- What it does: slides in two ball bushes and carries the side load of a cylinder's tool plate.
- Datum: the rod's front end.
- Tool plate: a 20 mm recess, 3 mm deep, takes the front end. An M10 screw comes through the plate and reaches 19 mm in.
- Ball bushes: for 20 mm h6 shafts, 30 mm long. Their centres lie 24.5 and 206.5 mm from the datum at rest, and 184.5 and 366.5 mm after the 160 mm stroke. Both must stay fully on the rod.
- Fitting: the rod is pushed through the bushes from the front, rear end first. It can then spin freely while the screw is tightened, and only its rear end can be reached.
- Load: 33 N m of bending at the front bush, full stroke.
- Space behind the rear bush is open.
- 3,000 a year, indoors.

Balls roll on this surface, so it has to be hard and ground. Chromed h6 shafting is sold that way, and I cut only its ends. The bending gives 33,000 / 785 = 42 MPa in a 20 mm rod, which is little.

The rear bush ends 381.5 mm from the datum at full stroke. At 386 mm long, with a short 30° cone on the rear end, the rod keeps its full diameter just past that point. The cone also leads the rod between the balls without scraping them.

At the front, 4 mm is turned down to 19.9 mm, so the rod drops into its recess and the bushes decide where it sits. The M10 thread is 22 mm deep, 3 mm more than the screw needs.

Two 4.2 mm holes, 11 mm apart in the rear face, take a pin spanner against the screw's torque. They spare the ground surface from any clamp.

The part in CadQuery (millimetres):

```python
"""Guide rod. Hardened h6 shafting; z = 0 is the front end, in the yoke (the tool plate)."""

import math
import cadquery as cq

STROKE = 160
PLAY = 0.1  # off the spigot, which drops into its place
EDGE = 0.3
LEAD = 0.5  # lead-in of seats and spigots
LEAD_ANGLE = 30
POINT_ANGLE = 118  # floor of drilled holes
M10 = (10, 1.5, 8.5)
RUN_OUT = 3  # pitches of core hole under a blind thread
BODY_L = 221
YOKE_GAP = 2
ROD_RECESS = 3  # in the yoke's back
GUIDE_D, GUIDE_OVERHANG = 20, STROKE  # the overhang keeps the rod in its rear bush at full stroke
PIN_HOLE_D, PIN_HOLE_DEPTH, PIN_SPAN = 4.2, 6, 11  # a 4 mm pin spanner holds the rod while its screw is turned
ROD_THREAD = 22  # M10 in the front end
LEAD_SLOPE = 1 / math.tan(math.radians(LEAD_ANGLE))
LEAD_L = LEAD * LEAD_SLOPE
ROD_END_Y = -YOKE_GAP - ROD_RECESS
GUIDE_L = BODY_L + GUIDE_OVERHANG - ROD_END_Y


def point_length(d):
    return d / 2 / math.tan(math.radians(POINT_ANGLE / 2))


def core_depth(thread, depth):
    return depth + RUN_OUT * thread[1]


def turned(points):
    """A round piece or hole, from the (radius, z) corners of its half section."""
    return cq.Workplane("XZ").polyline(points).close().revolve(360, (0, 0, 0), (0, 1, 0))


def drilled_hole(d, depth):
    """The room of a drilled hole that goes down from z = 0."""
    return turned([(0, 0), (d / 2, 0), (d / 2, -depth), (0, -depth - point_length(d))])


def blind_thread(thread, depth, sink_d):
    """The room of a threaded hole that goes down from z = 0."""
    d, _, core = thread
    drilled = core_depth(thread, depth)
    return turned([(0, 0), (sink_d / 2, 0), (d / 2, (d - sink_d) / 2), (d / 2, -depth), (core / 2, -depth),
                   (core / 2, -drilled), (0, -drilled - point_length(core))])


SPIGOT_D, SPIGOT_L = GUIDE_D - PLAY, ROD_RECESS + 1  # the play lets the bushes line the rods up
ROD_SINK_D = M10[0] + 2 * EDGE
PIN_HOLES = [(side * PIN_SPAN / 2, 0, GUIDE_L) for side in (-1, 1)]

r, spigot = GUIDE_D / 2, SPIGOT_D / 2
rod = turned([(0, 0), (spigot - LEAD, 0), (spigot, LEAD), (spigot, SPIGOT_L), (r, SPIGOT_L),
              (r, GUIDE_L - 2 * LEAD_L), (r - 2 * LEAD, GUIDE_L), (0, GUIDE_L)])
rod = rod.cut(blind_thread(M10, ROD_THREAD, ROD_SINK_D).rotate((0, 0, 0), (1, 0, 0), 180))
# Spanner holes in the free end
for place in PIN_HOLES:
    rod = rod.cut(drilled_hole(PIN_HOLE_D, PIN_HOLE_DEPTH).translate(place))

result = rod
```
